- Closes a drone's 6 kg lift-out battery and cools its power switch: 110 A steady, 295 A for seconds.
- Datum: the middle of the case, on its rim; x aft, y sideways, z up.
- Case: 92 × 190 mm, with a plug shelf to x 106, 96 wide. Screws, 2.9 mm: x ±26, y ±100; x 85, y ±43. A 1.5 mm gasket needs a 1.2 mm gap.
- Circuit board: top at z 7.6, M3 screws from below at x −34 and 24, y ±45; x 85, y ±28. Transistors, 2.3 high, cover x 1 to 29, y −40 to 4.
- Button hole 10 mm at x 56, y 0; vent 6 mm at x −30, y 28.
- Latch tongues, 15 wide, reach in to y ±97 at z 4.6.
- Guides wrap the case's corners, 0.3 mm clear, up to z 44: past x ±34 nothing may reach beyond y ±95.
- Grip: M4 screws at y ±80, seats from 62 to 86, bow 16 above them. A gloved hand needs 32 mm under it.
- Hosed daily. 8,000 a year.

The switch's heat has to leave a sealed box, so the lid is metal. Die casting gives thin walls, posts and steps in one shot; a plastic lid would need a separate heat sink and its own seal.

Over the transistors a raised field comes down from the 2 mm roof and leaves 3.2 mm for a soft thermal pad. At 6 W/mK that is 0.0032 / (6 × 0.028 × 0.044) = 0.43 K/W.

The grip leaves only 16 mm under its bow. I raise the lid's two ends into hollow shoulders, 20 mm high and 112 mm apart. A hand then has 36 mm. The shoulders also give depth for M4 threads of 9.5 mm.

Ledges 3 mm thick run out past the ends, for the case screws and the latches. Round each case screw a 5.8 mm stop stands 1.2 mm proud, so the gasket is squeezed by a fifth there, however hard the screw is driven. The front side runs 200 mm from screw to screw: if the gasket pushes back with 1 N/mm, the lid bows by about 0.1 mm midway, and two thirds of the squeeze are left. A hose test must show that this still seals. Posts under the roof carry the board. At the roof the post at x 24, y −45 comes within 0.3 mm of the raised field, and so thin a blade of die steel between them wouldn't last. A web 7 mm wide and as deep as the field therefore joins the two. Threads are tapped after casting, and the lid is painted.

CAD program (build123d, mm):

```python
"""Battery lid. It is the heat sink of the pack's switch. The case's rim lies at z = 298; x and y start from the case's middle. cast: before its holes are tapped."""

import math
from build123d import *

ADD = Mode.ADD
CUT = Mode.SUBTRACT
SIDES = (1, -1)  # right, left
WALL = 2  # of the lid's roof and sides
CLEAR = {2.5: 2.9, 3: 3.4, 4: 4.5, 5: 5.5, 6: 6.6}  # clearance holes, ISO 273 medium
BOARD_T = 1.6


def both(points):
    """The points and their mirror images in y, in order round the outline."""
    return [*points, *[(p[0], -p[1], *p[2:]) for p in reversed(points) if p[1]]]


def slope(angle):
    return math.tan(math.radians(angle))


TAIL_X = 265
GASKET_GAP = 1.2
GASKET_STOP = 5.8
BATTERY_X = 180
BATTERY_L = 92
BATTERY_W = 190
BATTERY_RIM = 298
LID_STEP = 316
LID_TOP = 336
LID_Z = BATTERY_RIM + GASKET_GAP
PLUG_X = TAIL_X - BATTERY_X
BATTERY_SCREWS = both([(-26, 100), (26, 100), (PLUG_X, 43)])
BATTERY_OUTLINE = both([(-BATTERY_L / 2, BATTERY_W / 2), (BATTERY_L / 2, BATTERY_W / 2), (BATTERY_L / 2, 38, 4), (106, 38)])
BATTERY_FLANGE = both([BATTERY_OUTLINE[0], (-32, BATTERY_W / 2, 1), (-32, 105, 4), (32, 105, 4), (32, BATTERY_W / 2, 1), BATTERY_OUTLINE[1], (BATTERY_L / 2, 48, 4), (BATTERY_OUTLINE[3][0], 48)])
BMS_SCREWS = both([(-34, 45), (24, 45)])
BMS_Z = 304
PLUG_SCREWS = both([(PLUG_X, 28)])
SWITCHES = (1, 29, -40, 4)
SWITCH_H = 2.3
SWITCH_GAP = 3.2
SWITCH_WEB = (20.5, 27.5, -45, -39)  # from the post at x 24, y -45 into the field: a gap of 0.3 would need too thin a blade in the die
GRIP_SCREW_Y, LID_SHOULDER_Y = 80, 56  # the grip bridges the lid's two shoulders, which leaves 112 x 36 for a hand
LEDGE_Z = LID_Z + 3


def corners(points, radius=0, inset=0):
    """For each corner of a polygon moved in by inset: where its round starts, passes and ends."""
    way = math.copysign(1, sum(a[0] * b[1] - b[0] * a[1] for a, b in zip(points, [*points[1:], points[0]])))
    found = []
    for k, point in enumerate(points):
        before, here, after = (Vector(*points[(k + i) % len(points)][:2]) for i in (-1, 0, 1))
        u, v = (here - before).normalized(), (after - here).normalized()
        turn = math.atan2(u.cross(v).Z, u.dot(v)) * way
        inward = Vector(-(u + v).Y, (u + v).X).normalized() * way
        here += inward * (inset / math.cos(turn / 2))
        r = point[2] if len(point) > 2 else radius
        r = max(r - inset * math.copysign(1, turn), 0.3) if r else 0
        reach = r * abs(math.tan(turn / 2))
        found.append((here - u * reach, here + inward * math.copysign(r / math.cos(turn / 2) - r, turn), here + v * reach))
    return found


def outline(points, radius=0, inset=0, z=0):
    """A polygon with rounded corners; a third number is that corner's own radius."""
    rounds, edges = corners(points, radius, inset), []
    for (start, middle, end), following in zip(rounds, [*rounds[1:], rounds[0]]):
        if (end - start).length > 1e-6:
            edges.append(Edge.make_three_point_arc(start, middle, end))
        if (following[0] - end).length > 1e-6:
            edges.append(Edge.make_line(end, following[0]))
    return Pos(0, 0, z) * Face(Wire(edges))


def oblong(x0, x1, y0, y1=None):
    y0, y1 = (-y0, y0) if y1 is None else (y0, y1)
    return [(x0, y0), (x1, y0), (x1, y1), (x0, y1)]


def pad(points, z0, z1, radius=0, draft=0, inset=0, mode=ADD, on=Plane.XY):
    """Extrudes an outline from z0 to z1; it narrows on the way by the draft."""
    first = on * outline(points, radius, inset, z0)
    if draft:
        return loft([first, on * outline(points, radius, inset + abs(z1 - z0) * slope(draft), z1)], ruled=True, mode=mode)
    return extrude(first, abs(z1 - z0), dir=on.z_dir * math.copysign(1, z1 - z0), mode=mode)


def bosses(points, d, z0, z1, draft=0, mode=ADD, on=Plane.XY):
    """Round bosses of diameter d at z0, narrowing toward z1 by the draft."""
    high, made = abs(z1 - z0), []
    for x, y in points:
        foot = Plane(on.from_local_coords((x, y, z0)), x_dir=on.x_dir, z_dir=on.z_dir * math.copysign(1, z1 - z0))
        made.append(Solid.make_cone(d / 2, d / 2 - high * slope(draft), high, foot) if draft else Solid.make_cylinder(d / 2, high, foot))
    add(made, mode=mode)


def holes(points, d, z0, z1, draft=0, on=Plane.XY):
    """Holes of diameter d at z0, widening toward z1 by the draft."""
    bosses(points, d, z0, z1, -draft, CUT, on)


LID_BOARD_TAP, LID_GRIP_TAP = ((3, 7.3), (2.5, 8.5)), ((4, 9.5), (3.3, 11))  # thread and tap hole: size, depth
BUTTON, BEEPER = (56, 0), (-30, 28)  # the button lies over the board's push switch and level lights, a vent over its beeper
cast = False

grip_screws, board_top, roof = both([(0, GRIP_SCREW_Y)]), BMS_Z + BOARD_T, LID_STEP - WALL
shoulders = [oblong(2 - BATTERY_L / 2, BATTERY_L / 2 - 2, s * LID_SHOULDER_Y, s * (BATTERY_W / 2 - 2)) for s in SIDES]
with BuildPart() as lid:
    pad(BATTERY_OUTLINE, LID_Z, LID_STEP, 8, 2)
    for shoulder in shoulders:
        pad(shoulder, LID_STEP, LID_TOP, 8, 12)
    fillet(lid.edges().group_by(Axis.Z)[-1], 2)
    pad(BATTERY_FLANGE, LID_Z, LEDGE_Z, 8, 2)  # ledges for the screws and the latches
    pad(BATTERY_OUTLINE, LID_Z, roof, 8, 2, WALL, CUT)
    for shoulder in shoulders:
        pad(shoulder, roof, LID_TOP - WALL, 8, 12, 1.6, CUT)
    pad(oblong(*SWITCHES), roof, board_top + SWITCH_H + SWITCH_GAP, 2, 5, -1)
    pad(oblong(*SWITCH_WEB), roof, board_top + SWITCH_H + SWITCH_GAP, draft=3)
    bosses([*BMS_SCREWS, *PLUG_SCREWS], 7.4, roof, board_top, 3)
    bosses(grip_screws, 9, LID_TOP - 1, LID_TOP - 14, 3)
    bosses(BATTERY_SCREWS, GASKET_STOP, LID_Z, BATTERY_RIM, 2)
    holes(BATTERY_SCREWS, CLEAR[3] - 0.2, BATTERY_RIM, LEDGE_Z, 2)
    holes([BEEPER], 6.1, roof, LID_STEP, 2)
    holes([BUTTON], 10, roof, LID_STEP, 2)
    if not cast:
        for d, depth in LID_BOARD_TAP:
            holes([*BMS_SCREWS, *PLUG_SCREWS], d, board_top, board_top + depth)
        for d, depth in LID_GRIP_TAP:
            holes(grip_screws, d, LID_TOP, LID_TOP - depth)

result = lid.part
```
